Each of the 240 caster wheels we build a year needs a running surface for smooth indoor concrete. It goes on a cast steel rim, 140 mm wide, whose diameter is 298 mm in the middle and falls by 1.2° toward both edges. The wheel's axle is 175 mm above the floor. From the wheel's centre, a fork plate lies 185 mm above, a fork leg 78 mm to one side, and the centre of a twin wheel 150 mm to the other. The wheel carries 27.5 kN at 18 rpm, crosses 15 mm steps, where it may briefly bear its twin's share too, swivels under load and may lean 2° to the floor.

I choose polyurethane of 93 Shore A: hard enough for 27.5 kN on a small wheel, yet kinder to concrete than steel. It is cast straight onto the rim, which is first blasted and coated with a bonding agent, and bonds there, so nothing has to be pressed on or can creep off.

The outside is 350 mm in diameter, which leaves 26 mm of polyurethane in the middle and 10 mm below the fork plate. At 140 mm width it clears its twin by 10 mm and the leg by 8 mm. A flat tread would stand on its edge when the wheel leans. A 600 mm crown moves the contact by only 600 x sin 2° = 21 mm, and under full load it flattens so that the whole width bears. The edges have an 8 mm radius against tearing while the wheel swivels. Pressure and wear remain to be tested.

The model, in CadQuery:

```python
"""Caster tread, drawn about the wheel's centre with the axle along z."""

import math
import cadquery as cq

DRAFT = 1.2
CASTER_D = 350
CASTER_W = 140
CROWN_R = 600
CASTER_CORE = dict(rim=298, width=CASTER_W)


def rim_edge(core):
    return core["rim"] / 2 - core["width"] / 2 * math.tan(math.radians(DRAFT))


core = CASTER_CORE
d = CASTER_D
crown = CROWN_R

w, edge = core["width"] / 2, rim_edge(core)
shoulder = d / 2 - crown + math.sqrt(crown ** 2 - w ** 2)

section = (
    cq.Sketch()
    .segment((shoulder, w), (edge, w))
    .segment((core["rim"] / 2, 0))
    .segment((edge, -w))
    .segment((shoulder, -w))
    .arc((shoulder, -w), (d / 2, 0), (shoulder, w))
    .assemble()
    .vertices(">X")
    .fillet(8)
    .reset()
)
tyre = cq.Workplane("XZ").placeSketch(section).revolve(360, (0, 0, 0), (0, 1, 0))

result = tyre
```
